A short shaft takes the belt's power through a hollow pivot to the pinion that turns a concrete mixer's drum. Measured from the pinion's drum-side face, the pinion fills 0 to 19 mm, two 15 × 28 × 7 mm ball bearings lie at 24 to 31 and 111 to 118 mm, and the pulley's hub at 123 to 151 mm; loose 5 mm spacers fill the gaps beside the bearings. Both hubs have 15 mm bores with keyways for 5 × 5 mm keys, and a washer with an M6 bolt closes the pulley end. The shaft carries 22 Nm at 240 rpm, 710 N across it at the pinion and about 500 N from the belt. The drum's wall turns 7 mm beyond the pinion, so little room is left there. Yearly need: 4,000.

Everything slides on from the two ends, so the shaft is largest in the middle: an 18 mm collar between the bearings gives each inner ring a shoulder. C45 bar is turned from both ends, and the two seats are ground in one setting.

The inner rings turn under a steady load and would creep if loose, so their seats are 15.01 mm, a tight fit. The hub seats are 14.96 mm, so pinion and pulley slide on by hand.

At the drum end a circlip holds the pinion, because a washer and an M6 bolt head would leave less than 2 mm to the drum. The shaft stops 3 mm past the pinion there. At the other end it stops 1 mm short of the hub, so the washer clamps the pulley and not the shaft.

Bending by the pinion is 710 N × 18 mm = 12.8 Nm, or 39 MPa at 15 mm; torsion adds 33 MPa. Keyseats 3 mm deep raise the torsion to about 37 MPa.

The part in CadQuery (millimetres):

```python
"""Pinion shaft. z = 0 is its drum end, 3 mm before the pinion's drum-side face, and z runs toward the pulley.

The places among the constants, such as PINION_X, are distances from the drum's axis.
"""

import cadquery as cq

PINION_X = 292
PINION_W = 19
SMALL = (15, 28, 7)
SEAT_GRIP = 0.01
SHAFT_CLIPS = {15: (1, 14.3, 1.1, 3.6, 2.2), 35: (1.5, 33, 1.6, 5.6, 3.9)}  # DIN 471
SPACER_L = 5
SHAFT_COLLAR = 18
SHAFT_X = PINION_X - 3
KEY_B = 5
KEY_DEPTH = 3
INNER_X = PINION_X + PINION_W + SPACER_L
OUTER_X = 403
PULLEY_X, PULLEY_HUB = OUTER_X + SMALL[2] + SPACER_L, 28
SHAFT_END, SHAFT_TAP = PULLEY_X + PULLEY_HUB - 1, 16
KEYS = {"pinion": (PINION_X + PINION_W / 2, 16), "pulley": (PULLEY_X + PULLEY_HUB / 2 - 0.5, 25)}  # middle, length


def turned(*points):
    """A half section of (radius, z), revolved about z."""
    return cq.Workplane("XZ").polyline(points).close().revolve(360, (0, 0), (0, 1))


def shaft_outside():
    """(radius, z) from the pinion's end: hub seat, bearing seat, collar, bearing seat, hub seat."""
    r, collar, (_, groove, width, *_) = SMALL[0] / 2 - 0.02, SHAFT_COLLAR / 2, SHAFT_CLIPS[SMALL[0]]
    seat, inner, outer = (SMALL[0] + SEAT_GRIP) / 2, INNER_X + SMALL[2], OUTER_X + SMALL[2]
    line = [(r - 0.5, SHAFT_X), (r, SHAFT_X + 0.5), (r, PINION_X - width), (groove / 2, PINION_X - width), (groove / 2, PINION_X), (r, PINION_X),
            (r, INNER_X - 1), (seat, INNER_X), (seat, inner), (collar, inner), (collar, OUTER_X), (seat, OUTER_X), (seat, outer), (r, outer + 1),
            (r, SHAFT_END - 0.5), (r - 0.5, SHAFT_END)]
    return [(radius, x - SHAFT_X) for radius, x in line]


length = SHAFT_END - SHAFT_X
shaft = (
    turned((0, 0), *shaft_outside(), (0, length))
    .faces(">Z").workplane().hole(6, SHAFT_TAP)
    .faces(">Z").workplane().hole(5, SHAFT_TAP + 3)
)
for middle, key_length in KEYS.values():  # keyseats to DIN 6885
    seat_plane = cq.Plane((SMALL[0] / 2 - KEY_DEPTH, 0, middle - SHAFT_X), (0, 0, 1), (1, 0, 0))
    shaft = shaft.cut(cq.Workplane(seat_plane).slot2D(key_length, KEY_B).extrude(KEY_B))

result = shaft
```
